- Strain relief inside a skate's electrics box: it keeps tugs on a motor's cable away from the plug.
- The cable is 11 mm thick and runs level, its axis 18.5 mm above the steel floor. It is held by a cable tie of 4.8 x 1.2 mm.
- Datum: the floor's top, below the cable. The box's rear wall is 13.5 mm behind the post's middle.
- During fitting, a 20 mm plug passes over the post with its axis 23.5 mm above the floor.
- Load: a tug of 150 N along the cable. The cable also flexes as the box swings on its hinges.
- Needed: 600 a year.

The cable should rest on the post at its natural height, so the post is 18.5 - 5.5 = 13 mm high. The plug's underside passes at 13.5 mm and just clears it.

It is a flat piece of 2 mm S235, laser-cut and welded upright to the floor, with its 14 mm width along the cable. That is the stiff way against a tug: 150 x 18.5 = 2,800 N mm on a section modulus of 2 x 14² / 6 = 65 mm³ gives 43 MPa at the weld.

A slot of 6 x 2 mm lets the tie through. The 3.5 mm bridge above it keeps the tie from pulling off upwards. The upper corners are rounded to 3 mm, so they don't cut into the cable as it flexes. A bent bracket or a bought clamp would need a screw and a hole in the floor; this one needs neither.

CAD program (build123d, mm):

```python
"""Cable post, drawn lying flat: x runs along the cable, y upward from the floor's top, and the cable's axis lies at z = 1."""

from build123d import *

MOTOR_CABLE_D = 11
SHEET = 1.5
TRAY_Z = 42
FLOOR_Z = TRAY_Z + SHEET
MOTOR_SOCKETS = [(194, 62), (227, 62)]
POST_W = 14
POST_T = 2
POST_SLOT = (6, 2)
POST_BRIDGE = 3.5
POST_H = MOTOR_SOCKETS[0][1] - MOTOR_CABLE_D / 2 - FLOOR_Z
CUT = Mode.SUBTRACT

with BuildPart() as p:  # a motor's cable lies on it
    with BuildSketch() as s:
        Rectangle(POST_W, POST_H, align=(Align.CENTER, Align.MIN))
        fillet(s.vertices().group_by(Axis.Y)[-1], 3)
        with Locations((0, POST_H - POST_BRIDGE)):
            Rectangle(*POST_SLOT, align=(Align.CENTER, Align.MAX), mode=CUT)
    extrude(amount=POST_T)

result = p.part
```
